- Gear that turns the outermost of three concentric drive tubes in a robot's forearm.
- Datum: the forearm's rear face, forward positive.
- Pinion: 31 teeth, module 2, 124 mm off the axis, from −45 to −27. Peak 45 N m at the pinion; the wheel turns at up to 980 rpm.
- Bearings in the forearm: 70 × 100 × 16 at 0 to 16, and 65 × 85 × 10 at 43 to 53.
- A second wheel runs inside this one, on bearings 40 × 62 × 12 at −41 to −29 and 35 × 47 × 7 at 6 to 13. Its 40 mm tube starts at 26.
- The driven tube starts at 66: internal involute spline, nominal 57, module 0.5, 111 teeth, 20 long, with a pressure angle of 20° and the profile shifted 0.15 mm outward.
- Four M6 screws on a 120 mm circle, just ahead of the wheel, are tightened from behind once it is in place. They hold the rear bearing's retainer, a plate 140 mm across with an 88 mm hole, which lies round the hub at −4 to 0.
- The gear case is 198 mm across inside. Grease; 200 a year.

A centre distance of 124 mm with 31 teeth fixes 93 teeth, 190 mm over the tips, with 4 mm to the case all round.

Wheel and shaft are one piece, because four bearings have to run true to the teeth. The outer seats step down from 70 to 65 mm, so that the rear bearing slides freely over the front seat. The inner seats step down from 62 to 47 mm, and both inner bearings go in from behind. Grooves for circlips lock the rear bearing of each pair.

From there the bore is 44 mm, which leaves 2 mm round the inner tube. The splined stub still has a 5 mm wall, and 135 N m stresses it to only 8 MPa. A plain nose, 10 mm long, leads it into the tube.

Four 18 mm holes through the web let a key reach the M6 screws.

The 42CrMo4 blank is turned, and spline and teeth are hobbed. The teeth are induction-hardened, then all four bearing seats are ground.

The part in CadQuery (millimetres):

```python
"""Roll wheel. z runs forward along its axis, and the forearm's rear face is at z = 262."""

import math
import cadquery as cq

EDGE = 0.5
PRESS = 0.012
MODULE, BACKLASH = 2, 0.16
SPLINE_MODULE = 0.5
SPLINE_SHIFT = 0.3
SPLINE_PLAY = 0.02
SPLINE_NOSE = 10


def tooth_gap(teeth, module, backlash, shift=0, depth=2.4):
    """One flank of a tooth gap that is centred on +x, from the root to past the tip, as (r, angle)."""
    pitch_r, alpha = teeth * module / 2, math.radians(20)
    base, root = pitch_r * math.cos(alpha), pitch_r + (shift - 1.25) * module
    involute = lambda r: math.tan(math.acos(base / r)) - math.acos(base / r)
    half = ((math.pi - 4 * shift * math.tan(alpha)) * module + backlash) / 4 / pitch_r - involute(pitch_r)
    return [(r, half + involute(r)) for r in (root + module * depth * k / 4 for k in range(5))]


def grooves(side, count, z0, z1):
    """Equal grooves round z, between teeth the first of which is centred on +x."""
    left, right = ([(r * math.cos(a), way * r * math.sin(a)) for r, a in side] for way in (1, -1))
    groove = (
        cq.Workplane("XY", origin=(0, 0, z0))
        .moveTo(*right[0])
        .spline(right[1:], includeCurrent=True)
        .lineTo(*left[-1])
        .spline(left[-2::-1], includeCurrent=True)
        .close()
        .extrude(z1 - z0)
        .val()
    )
    return (
        cq.Workplane("XY")
        .polarArray(0, 180 / count, 360, count)
        .eachpoint(lambda place: groove.moved(place), useLocalCoordinates=True)
    )


def circlip_groove(d0, d1, z, width):
    return cq.Workplane("XY", origin=(0, 0, z)).circle(d1 / 2).circle(d0 / 2).extrude(width)


ROLL_TEETH = 93
ROLL_X = (217, 235)
ROLL_BEARING_X, ROLL_STEADY_X = 262, 305
BEND_WHEEL_BEARING_X = ROLL_X[0] + 4
BEND_STEADY_X = 268

# The wheel's stub: the hob's run-out, the teeth, and a plain nose that leads them in
SPLINE_D = 57
SPLINE_START, SPLINE_END = 328, 348
END = SPLINE_END + SPLINE_NOSE

tip_r = MODULE * (ROLL_TEETH + 2) / 2
bearing_r = (70 + PRESS) / 2
steady_r = (65 + PRESS) / 2
stub_r = (SPLINE_D - 3) / 2
spline_r = (SPLINE_D - 0.2) / 2
bend_bearing_r = (62 - PRESS) / 2
bend_steady_r = (47 - PRESS) / 2

outside = [
    (tip_r - EDGE, ROLL_X[0]),
    (tip_r, ROLL_X[0] + EDGE),
    (tip_r, ROLL_X[1] - EDGE),
    (tip_r - EDGE, ROLL_X[1]),
    (39.5, ROLL_X[1]),
    (39.5, ROLL_BEARING_X - EDGE),
    (39.5 - EDGE, ROLL_BEARING_X),
    (bearing_r, ROLL_BEARING_X),
    (bearing_r, ROLL_BEARING_X + 22),
    (34.5, ROLL_BEARING_X + 22),
    (34.5, ROLL_STEADY_X - EDGE),
    (34.5 - EDGE, ROLL_STEADY_X),
    (steady_r, ROLL_STEADY_X),
    (steady_r, ROLL_STEADY_X + 11 - EDGE),
    (steady_r - EDGE, ROLL_STEADY_X + 11),
    (stub_r, ROLL_STEADY_X + 11),
    (stub_r, SPLINE_START),
    (spline_r - EDGE, SPLINE_START),
    (spline_r, SPLINE_START + EDGE),
    (spline_r, SPLINE_END - EDGE),
    (spline_r - EDGE, SPLINE_END),
    (stub_r, SPLINE_END),
    (stub_r, END - EDGE),
    (stub_r - EDGE, END),
]
inside = [
    (bend_bearing_r + EDGE, ROLL_X[0]),
    (bend_bearing_r, ROLL_X[0] + EDGE),
    (bend_bearing_r, BEND_WHEEL_BEARING_X + 12),
    (25 + EDGE, BEND_WHEEL_BEARING_X + 12),
    (25, BEND_WHEEL_BEARING_X + 12 + EDGE),
    (25, BEND_STEADY_X),
    (bend_steady_r + EDGE, BEND_STEADY_X),
    (bend_steady_r, BEND_STEADY_X + EDGE),
    (bend_steady_r, BEND_STEADY_X + 7),
    (22 + EDGE, BEND_STEADY_X + 7),
    (22, BEND_STEADY_X + 7 + EDGE),
    (22, END - EDGE),
    (22 + EDGE, END),
]

piece = (
    cq.Workplane("XZ")
    .polyline(outside + inside[::-1])
    .close()
    .revolve(360, (0, 0, 0), (0, 1, 0))
)

# the driver reaches the retainer's screws through these
piece = piece.faces("<Z").workplane(origin=(0, 0, ROLL_X[0])).polarArray(60, 45, 360, 4).hole(18)

# DIN 471 on the bearing's seat, DIN 472 in the bore
piece = piece.cut(circlip_groove(67, 71, ROLL_BEARING_X + 16, 2.65))
piece = piece.cut(circlip_groove(61, 65, BEND_WHEEL_BEARING_X - 2.15, 2.15))

teeth = tooth_gap(ROLL_TEETH, MODULE, BACKLASH)
piece = piece.cut(grooves(teeth, ROLL_TEETH, ROLL_X[0] - 0.1, ROLL_X[1] + 0.1))

spline_teeth = round(SPLINE_D / SPLINE_MODULE) - 3
spline = tooth_gap(spline_teeth, SPLINE_MODULE, SPLINE_PLAY, SPLINE_SHIFT, 2.5)
piece = piece.cut(grooves(spline, spline_teeth, SPLINE_START - 0.1, SPLINE_END + 0.1))

result = piece
```
